All of a robot's cables plug into one removable plate, recessed in a box at its back. The box is 276.2 mm wide and 161.2 high inside, its two upper corners rounded to 6 mm; the frame behind the plate has M5 threads 7.5 mm from top and bottom, at the middle and 130.6 either side, with a 14 mm sealing rim. The plate carries two heavy-duty sockets (cut-out 86 × 35, flange 113 × 43, M4 on 103 × 32), two battery holders with a 20 mm thread and 24 mm nuts, and behind it a 170 × 64 circuit board on M3 at 80 × 54 pitch, six in all. Plugs are pushed and pulled by hand, coolant may splash, and 300 plates are needed a year.

Pushing a 16-size plug home takes a firm hand, and the sockets should screw straight into the plate. 4.76 mm S235 does both: an M4 gets nearly seven turns of thread, so the sockets need no nuts inside. It is laser cut, tapped and zinc plated.

The outline is 0.8 mm smaller than the box all round, so the plate drops in. The sockets sit side by side in the lower part, 60 mm either side of the middle, which leaves 7 mm between their flanges. The board goes above them, behind the plate, on six tapped holes. The battery holders take the upper corners, 104 mm out, where their nuts clear the board's ends by about 5 mm and their caps can be unscrewed from outside with everything plugged in.

The model, in CadQuery:

```python
"""Connector plate. Recessed in the back of the box.

x runs across the box from its middle, y up from the floor under the robot, 8.9 below the box's inside, and z into the box, with the plate's inner face on z = 0.
Sizes named Y and Z lie along x and y here.
"""

import cadquery as cq

CLEAR = {3: 3.4, 4: 4.5, 5: 5.5, 6: 6.6, 8: 9, 10: 11, 14: 15.5}
PAD_H = 7
BOX_W = 280
BOX_TOP = 172
BOX_SHEET = 1.9
BOX_BEND = 6
PANEL_T = 4.76
PANEL_EDGE = 7.5
SOCKET_Y, SOCKET_Z, SOCKET_HOLES, SOCKET_CUT = 60, 58, (103, 32), (86, 35)      # heavy-duty size 16B
BOARD_Z = 122
BOARD_HOLES = [(x, y) for x in (-80, 0, 80) for y in (-27, 27)]
HOLDER_Y = 104
HOLDER_Z = 130
HOLDER_D = 20


def grid(x, y, w, h):
    return [(x + i * w / 2, y + j * h / 2) for i in (-1, 1) for j in (-1, 1)]


PANEL_GAP = 0.8
SOCKETS = [(y, SOCKET_Z) for y in (SOCKET_Y, -SOCKET_Y)]        # power, signal
BOARD_POSTS = [(x, BOARD_Z + y) for x, y in BOARD_HOLES]
BOX_INSIDE = (BOX_SHEET - BOX_W / 2, BOX_W / 2 - BOX_SHEET, PAD_H + BOX_SHEET, BOX_TOP - BOX_SHEET)
PANEL_HOLES = [(y, z) for y in (BOX_INSIDE[0] + PANEL_EDGE, 0, BOX_INSIDE[1] - PANEL_EDGE) for z in (BOX_INSIDE[2] + PANEL_EDGE, BOX_INSIDE[3] - PANEL_EDGE)]
SOCKET_SCREWS = [point for socket in SOCKETS for point in grid(*socket, *SOCKET_HOLES)]

y0, y1, z0, z1 = BOX_INSIDE

socket_openings = (
    cq.Workplane("XY")
    .pushPoints(SOCKETS)
    .rect(*SOCKET_CUT)
    .extrude(-PANEL_T)
    .edges("|Z")
    .fillet(2)
)

result = (
    cq.Workplane("XY")
    .moveTo((y0 + y1) / 2, (z0 + z1) / 2)
    .rect(y1 - y0 - 2 * PANEL_GAP, z1 - z0 - 2 * PANEL_GAP)
    .extrude(-PANEL_T)
    .edges("|Z")
    .fillet(BOX_BEND)
    .cut(socket_openings)
    .pushPoints(PANEL_HOLES)
    .hole(CLEAR[5])
    .pushPoints([(-HOLDER_Y, HOLDER_Z), (HOLDER_Y, HOLDER_Z)])
    .hole(HOLDER_D + 0.4)
    # Socket screws
    .pushPoints(SOCKET_SCREWS)
    .hole(4)
    # Board spacers
    .pushPoints(BOARD_POSTS)
    .hole(3)
)
```
